- Turns the horn of a strong model servo: 3.24 N m at stall, with 130 N of side push on a 25 mm horn.
- Heights count from the underside of the lower bearing, on the output axis.
- Lower bearing: 6 x 13 x 3.5, on a fixed post; its outer ring turns with this part. Upper bearing: 6 x 12 x 3, from 10.1, fixed outside.
- Shaft seal: O-ring 6 x 1, fixed in the case at heights 13.1 to 14.5, rubs on the shaft. Above it the shaft passes through a 6.2 hole.
- Driving pinion: 11 teeth, module 0.5, shift +0.4, 11 mm away, heights 1.3 to 6.8; reduction 3:1. Above 6.8 a wheel of radius 7.38 turns on its axis.
- Case: radius 8.75 round the teeth. Stop walls at heights 6.9 to 9.4, from radius 6.15 outward, allow 95 degrees each way.
- A sensor coupler, 5.4 across with a 0.7 flat, 2 high, starts at 3.7.
- Horn: 25-tooth spline, 5.9 across, M3 screw, above height 15.
- 1,500 a year, greased.

One piece joins gear, shaft, stop and spline, so no joint has to carry 3.24 N m. It is stainless 420, turned from both ends, milled, hobbed, hardened to 54 HRC and ground on its seats.

The gear has 33 teeth, shifted in by 0.4 to keep the 11 mm centres, with a 5.2 mm face. The lower bearing sits inside it, which saves height and leaves 0.93 mm under the tooth roots. The skirt is 14.6 mm across and the roots 14.85, so the hob runs clear; the stop lug stays within the skirt's diameter for the same reason.

The lug is 2.6 mm wide and high, with flat sides to lie on the walls. Above it a 5.99 mm journal slides into the upper bearing.

The shaft's weakest section is the 5.15 mm neck under the spline, bored by the M3 thread: 3,240 / 23.7 mm³ = 137 MPa in shear. The teeth are stressed more: 3,240 / 8.25 = 393 N at the tip of a single tooth, 0.78 mm above a foot 0.8 mm thick, gives 6 x 393 x 0.78 / (5.2 x 0.8²) = about 550 MPa in bending. The steel yields at roughly 1,400 MPa at this hardness, so they hold. The coupler's pocket has one flat, so it fits one way only.

CAD program (CadQuery, mm):

```python
"""Output gear. From the foot of its skirt, which holds the lower bearing."""

from math import acos, cos, pi, radians, sin, tan
import cadquery as cq


class Gear:
    def __init__(self, module, teeth, shift, backlash=0.01, topped=0):  # backlash: off the tooth's thickness; topped: off the tip diameter
        self.module, self.teeth, self.shift = module, teeth, shift
        self.backlash, self.topped = backlash, topped


class Bearing:
    def __init__(self, d, width):
        self.d, self.width = d, width


HEIGHT = 41.4
LEAD_IN = 0.3
PRESSURE_ANGLE = 20
OUTPUT_BACKLASH = 0.04
WHEEL_TOPPED = 0.04
OUTPUT_WHEEL = Gear(0.5, 33, -0.4, OUTPUT_BACKLASH, WHEEL_TOPPED)
FACE_1 = 1.1
FACE_2 = 1.6
FACE_4 = 5.2
WHEEL_GAP = 0.3
GEAR_1_Z, END_PLAY = 24.4, 0.1
SPLINE_TEETH, SPLINE_ROOT_D, SPLINE_RELIEF, SPLINE_NECK_D = 25, 5.25, 0.5, 5.15
SPLINE_D, SPLINE_FOOT, SPLINE_TOP, SPLINE_BEVEL = 5.9, HEIGHT, 45.2, 0.5
M3, M3_DRILL, M3_THREAD, M3_HOLE, M3_SINK = 3, 2.5, 5.5, 7, 3.9
LOWER_BEARING = Bearing(13, 3.5)
BEARING_BORE = 6
BEARING_GRIP = 0.01
JOURNAL_PLAY = 0.01
HUB_D, HUB_FILLET, SKIRT_D, SKIRT_Z, RELIEF_STEP, RELIEF_H = 6.8, 0.5, 14.6, 26.4, 0.7, 0.2
STOP_W = 2.6
STOP_H = 2.6
STOP_BLEND = 2.1
COUPLER_D = 5.4
COUPLER_FLAT = 0.7
COUPLER_R = 1.1
COUPLER_H = 2
CEILING = 36.5
WHEEL_2_Z = GEAR_1_Z + FACE_1 + WHEEL_GAP
OUTPUT_Z = WHEEL_2_Z + FACE_2 + WHEEL_GAP
WHEEL_TOP = OUTPUT_Z + FACE_4
HUB_TOP = CEILING - END_PLAY
JOURNAL_D = BEARING_BORE - JOURNAL_PLAY
LOWER_SEAT_D = LOWER_BEARING.d - BEARING_GRIP
LOWER_RELIEF_D = LOWER_BEARING.d - 2 * RELIEF_STEP
COUPLER_Z = SKIRT_Z + LOWER_BEARING.width + RELIEF_H


def level(z):
    return cq.Workplane("XY", origin=(0, 0, z))


def turned(points):
    """A round piece about Z, from its profile's (radius, height) points."""
    return cq.Workplane("XZ").polyline(points).close().revolve(360, (0, 0, 0), (0, 1, 0))


def end_break(d, z, size=LEAD_IN):
    """What a chamfer takes off the upper end of a round or toothed piece."""
    return turned([(d / 2 - 2 * size, z + size), (d / 2 + size, z - 2 * size), (d / 2 + size, z + size)])


def tip_d(gear):
    return gear.module * (gear.teeth + 2 + 2 * gear.shift) - gear.topped


def root_d(gear):
    return gear.module * (gear.teeth - 2.5 + 2 * gear.shift)


def flank(gear, tip):
    """Points (radius, half the tooth's angle) up one involute flank, from the root's fillet to that tip diameter."""
    pressure, pitch_r = radians(PRESSURE_ANGLE), gear.module * gear.teeth / 2
    base_r, root_r = pitch_r * cos(pressure), root_d(gear) / 2
    thickness = gear.module * (pi / 2 + 2 * gear.shift * tan(pressure)) - gear.backlash
    start = max(base_r, root_r + 0.4 * gear.module)
    points = []
    for r in (start + (tip / 2 - start) * k / 4 for k in range(5)):
        roll = acos(min(base_r / r, 1))
        points.append((r, thickness / (2 * pitch_r) + tan(pressure) - pressure - tan(roll) + roll))
    return points


def toothed(gear, z):
    """The outline of a spur gear at that height, with a tooth on +x."""
    rise, root_r, pitch = flank(gear, tip_d(gear)), root_d(gear) / 2, 2 * pi / gear.teeth
    at = lambda r, angle: (r * cos(angle), r * sin(angle))
    (foot_r, foot), (tip_r, land) = rise[0], rise[-1]
    outline = level(z).moveTo(*at(foot_r, -foot))
    for k in range(gear.teeth):
        mid = k * pitch
        outline = (
            outline.spline([at(r, mid - half) for r, half in rise[1:]], includeCurrent=True)
            .threePointArc(at(tip_r, mid), at(tip_r, mid + land))
            .spline([at(r, mid + half) for r, half in rise[-2::-1]], includeCurrent=True)
            .threePointArc(at(root_r, mid + pitch / 2), at(foot_r, mid + pitch - foot))
        )
    return outline.close()


def flatted(d, flat, corner):
    """A round with one flat, on +y."""
    return (
        cq.Sketch()
        .circle(d / 2)
        .push([(0, d - flat)])
        .rect(2 * d, d, mode="s")
        .reset()
        .vertices(">Y")
        .fillet(corner)
    )


def coupler_outline(play=0):
    return flatted(COUPLER_D - 2 * play, COUPLER_FLAT, COUPLER_R - play)


wheel_z, wheel_top, hub_top, pocket_z, foot, top = (z - SKIRT_Z for z in (OUTPUT_Z, WHEEL_TOP, HUB_TOP, COUPLER_Z, SPLINE_FOOT, SPLINE_TOP))

# Square vees, one of them on +x
spline = (
    level(foot)
    .circle(SPLINE_D / 2)
    .extrude(top - foot)
    .cut(
        level(foot)
        .polarArray(SPLINE_D / 2, 0, 360, SPLINE_TEETH)
        .polygon(4, SPLINE_D - SPLINE_ROOT_D)
        .extrude(top - foot)
    )
    .cut(end_break(SPLINE_D, top, SPLINE_BEVEL))
)

# The output gear's hub and its stop lug, which runs out past the skirt's diameter
lug_l = SKIRT_D / 2 + 1
lug = (
    level(wheel_top)
    .circle(HUB_D / 2)
    .extrude(STOP_H)
    .union(level(wheel_top).center(-lug_l / 2, 0).rect(lug_l, STOP_W).extrude(STOP_H))
    .edges("|Z")
    .filter(lambda edge: -HUB_D / 2 < edge.Center().x < -0.001)
    .fillet(STOP_BLEND)
)
stop = (
    level(0)
    .circle(SKIRT_D)
    .extrude(wheel_top)
    .union(lug)
    .edges()
    .filter(lambda edge: abs(edge.Center().z - wheel_top) < 0.001 and edge.Length() < pi * SKIRT_D)
    .fillet(HUB_FILLET)
    .intersect(level(0).circle(SKIRT_D / 2).extrude(hub_top))
)

journal = level(0).circle(JOURNAL_D / 2).extrude(foot - SPLINE_RELIEF).faces(">Z").edges().chamfer(LEAD_IN)
gear = (
    toothed(OUTPUT_WHEEL, wheel_z)
    .extrude(FACE_4)
    .cut(end_break(tip_d(OUTPUT_WHEEL), wheel_top))
    .union(stop)
    .union(level(wheel_top + STOP_H).circle(HUB_D / 2).extrude(hub_top - wheel_top - STOP_H))
    .union(journal)
    .union(level(0).circle(SPLINE_NECK_D / 2).extrude(foot))
    .union(spline)
)

# Thread of the horn screw
gear = gear.cut(
    turned(
        [
            (0, top),
            (M3_SINK / 2, top),
            (M3 / 2, top - (M3_SINK - M3) / 2),
            (M3 / 2, top - M3_THREAD),
            (M3_DRILL / 2, top - M3_THREAD),
            (M3_DRILL / 2, top - M3_HOLE),
            (0, top - M3_HOLE - M3_DRILL / 2 * tan(radians(20))),
        ]
    )
)

# Seat of the lower bearing, and pocket of the coupler
gear = (
    gear.cut(
        turned(
            [
                (0, 0),
                (LOWER_SEAT_D / 2 + LEAD_IN, 0),
                (LOWER_SEAT_D / 2, LEAD_IN),
                (LOWER_SEAT_D / 2, LOWER_BEARING.width),
                (LOWER_RELIEF_D / 2, LOWER_BEARING.width),
                (LOWER_RELIEF_D / 2, pocket_z),
                (0, pocket_z),
            ]
        )
    )
    .cut(level(pocket_z).placeSketch(coupler_outline()).extrude(COUPLER_H))
    .cut(level(pocket_z).placeSketch(coupler_outline(-LEAD_IN)).extrude(LEAD_IN, taper=45))
)

result = gear
```
